This shaft carries the upper rotor of a small flying toy and turns inside a tube with a 1.4 mm bore that spins the opposite way. Heights are from the underside of its drive gear, which has a 1.25 mm bore 2.8 mm long and must be fitted from above. Plastic bearings of 1.3 mm bore lie at 3.4 to 5.5 mm and 62.0 to 64.1 mm. The rotor hub slides on from the top, with a 1.25 mm bore whose floor is at 93.8 mm. A 1 mm cross pin, 0.8 mm off the axis at 91.3 mm, locks it. Lift of up to 0.25 N pulls the shaft upward through the gear, and a jam twists it with 13.5 mN m. A fall puts 7 N sideways on the rotor at 86.3 mm, and the shaft must spring back. 200,000 a year.

The bearings call for a 1.2 mm journal, and the fall decides the steel. The rotor sits 22.2 mm above the upper bearing, so the moment is 7 x 22.2 = 155 N mm. On a section modulus of 0.17 mm³ that is about 915 MPa. Annealed stainless would bend, so I use 420, hardened to about 48 HRC and then ground.

The blank is cold-headed. Its head, 2.2 mm across and 0.4 mm thick, lies under the gear and passes the lift to it. Above the head, a seat 1.3 mm in diameter and 2.6 mm long is knurled. The gear slides freely down the 1.2 mm shaft and is pressed only over this last stretch, until it meets the head.

Near the top, a flat notch 0.3 mm deep and 1.1 mm wide takes the cross pin. It holds the hub against both pull and turning. The notch lies above the rotor plane, out of the highest bending.

CAD program (CadQuery, mm):

```python
"""Inner shaft. Its head holds it down under its gear, and the cross pin holds the upper hub in its notch. It is hardened, so that a knock doesn't bend it."""

import cadquery as cq

CLOSE = 0.1
PIN_CHAMFER = 0.15
LOWER_Z = 76
ROTOR_SPACING = 36
UPPER_Z = LOWER_Z + ROTOR_SPACING
SHAFT_D = 1.2
BULGE_Z = 5
SHAFT_IN_HUB = 7.5
NOTCH = 0.3
PIVOT_D = 1
FACE = 1.5
PINION_FLOOR = 0.6
GEAR_CLEAR = 0.5
END_FLOAT = 0.3
SHAFT_HUB_L = 2.8
SHAFT_SEAT_D, SHAFT_HEAD_D, HEAD_T = 1.3, 2.2, 0.4
MOTOR_Z = 33.9
MOTOR_SHAFT_L = 5
PINION_Z = MOTOR_Z - MOTOR_SHAFT_L - PINION_FLOOR
SHAFT_GEAR_Z = PINION_Z - GEAR_CLEAR - 2 * END_FLOAT - FACE
SHAFT_L = UPPER_Z + SHAFT_IN_HUB - SHAFT_GEAR_Z
SHAFT_FOOT = [(0, -HEAD_T), (SHAFT_HEAD_D / 2 - 0.2, -HEAD_T), (SHAFT_HEAD_D / 2, 0.15 - HEAD_T), (SHAFT_HEAD_D / 2, 0), (SHAFT_SEAT_D / 2, 0)]
SHAFT_SEAT_L, NOTCH_Z, NOTCH_W = SHAFT_HUB_L - 0.2, UPPER_Z + BULGE_Z - SHAFT_GEAR_Z, PIVOT_D + CLOSE


def headed_pin(profile):
    return cq.Workplane("XZ").polyline(profile).close().revolve(360, (0, 0), (0, 1))


r, c = SHAFT_D / 2, PIN_CHAMFER
shaft = headed_pin([*SHAFT_FOOT, (SHAFT_SEAT_D / 2, SHAFT_SEAT_L), (r, SHAFT_SEAT_L + 0.1), (r, SHAFT_L - c), (r - c, SHAFT_L), (0, SHAFT_L)])
notch = cq.Workplane("XY").box(2 * NOTCH, 2 * SHAFT_D, NOTCH_W).translate((r, 0, NOTCH_Z))

result = shaft.cut(notch)
```
